- Hangs one corner of a drone's spray tank from a landing leg. Datum: the leg's axis at the level of the tank's top face, 11.9 mm outside the tank's side.
- Leg: anodised tube, 18 mm outside, leaning 23° from upright, outward going down. It must not be drilled, and the height is set at assembly.
- Tank top: level, with two M4 threads 24 mm apart along the tank, 27.9 mm inboard. They can be about 1 mm out of place. The flat ends 23.9 mm inboard, where the tank's edge is rounded.
- Battery tray: its edge is 50 mm inboard, 5 mm above the tank top.
- Load: 100 N straight down, which is a quarter of 15.5 kg at 2.6 g.
- Chemical splash, sun, vibration.
- 800 a year.

The leg can't be drilled and the height is adjustable, so the bracket grips by friction: a slit ring drawn shut by one M3 screw. Along the leg the load is 100 × cos 23° = 92 N. With 500 N in the screw and friction of 0.2, the two jaws hold at least 2 × 0.2 × 500 = 200 N.

The ring is about 24 mm outside and 16 mm high. Its foot is 4 mm thick and 34 mm wide and lies flat on the tank with its inner 10 mm, at 23° to the ring. Its two holes are 6 mm, so an M4 screw can stand 1 mm off centre in them. In the usual coarse hole of 4.8 mm it could stand only 0.4 mm off, and a thread 1 mm out of place would miss by 0.6 mm. Under each screw head goes a washer 9 mm across, which still covers the hole when the screw stands 1 mm off centre.

At 800 a year a small mould is worth having, and glass-filled nylon is stiff enough to clamp. The piece draws from the mould along the leg's axis, so ring and slit need no slides. The bore is moulded undersize with draft, then opened to a parallel 18 mm so that it grips over its full length.

The model, in CadQuery:

```python
"""Tank bracket."""

from math import cos, radians, sin, tan
import cadquery as cq

ARM_Z = 403
M3_CLEAR = 3.4
HUB_GAP = 36
PLATE_T = 3
BELOW = -HUB_GAP / 2 - PLATE_T
LEG_TOP_Y = 97
LEG_LEAN = 23
LEG_D = 18
LEG_TOP_Z = ARM_Z + BELOW
DRAFT = 1.5  # of moulded pieces
TANK_TOP = 281
BRACKET_Y, BRACKET_PITCH, BRACKET_W, BRACKET_T, BRACKET_D, BRACKET_H, BRACKET_EAR = 112, 24, 34, 4, 24, 16, 16
BRACKET_JAW = 4.7  # half the width over the pinch ears
BRACKET_HOLE_D = 6  # on M4 screws with 9 mm washers, for tank threads up to 1 mm out of place
BRACKET_LEG_Y = LEG_TOP_Y + (LEG_TOP_Z - TANK_TOP) * tan(radians(LEG_LEAN))


# the foot's face that lies on the tank, against the leg's axis
SOCKET_FACE = cq.Plane(
    origin=(0, 0, 0), xDir=(1, 0, 0), normal=(0, sin(radians(LEG_LEAN)), cos(radians(LEG_LEAN)))
)
BRACKET_HOLES = [(s * BRACKET_PITCH / 2, BRACKET_Y - BRACKET_LEG_Y) for s in (1, -1)]
BRACKET_PINCH = (0, BRACKET_EAR, 5)


def bracket_moulding():
    """A slit ring round a leg, on a flat foot that the tank hangs from. The leg's axis is z, and +y points outward."""
    reach = (BRACKET_LEG_Y - BRACKET_Y + 6) * cos(radians(LEG_LEAN))
    below = cq.Workplane("XY", origin=(0, 0, -10))
    outline = cq.Sketch().rect(BRACKET_W + 1, reach + 2).vertices().fillet(4)

    foot = (
        cq.Workplane("XY", origin=(0, -reach / 2, -10))
        .placeSketch(outline)
        .extrude(36, taper=DRAFT)
        .cut(cq.Workplane(SOCKET_FACE).workplane(offset=BRACKET_T).rect(200, 200).extrude(100))
    )
    ring = below.circle((BRACKET_D + 1) / 2).extrude(BRACKET_H + 10, taper=DRAFT)
    ears = (
        below.center(0, (BRACKET_EAR + 5) / 2)
        .rect(10, BRACKET_EAR + 5)
        .extrude(BRACKET_H + 6, taper=DRAFT)
    )
    bore = below.circle((LEG_D - 1.5) / 2).extrude(2 * BRACKET_H, taper=-1)
    slit = below.center(0, BRACKET_D / 2).rect(1.4, BRACKET_D).extrude(2 * BRACKET_H, taper=-0.6)
    return (
        foot.union(ring)
        .union(ears)
        .cut(cq.Workplane(SOCKET_FACE).rect(200, 200).extrude(-100))
        .cut(bore)
        .cut(slit)
    )


result = (
    bracket_moulding()
    .cut(cq.Workplane("XY").circle(LEG_D / 2).extrude(2 * BRACKET_H, both=True))
    .cut(cq.Workplane("YZ", origin=BRACKET_PINCH).circle(M3_CLEAR / 2).extrude(2 * BRACKET_JAW, both=True))
    .cut(cq.Workplane(SOCKET_FACE).pushPoints(BRACKET_HOLES).circle(BRACKET_HOLE_D / 2).extrude(BRACKET_T))
)
```
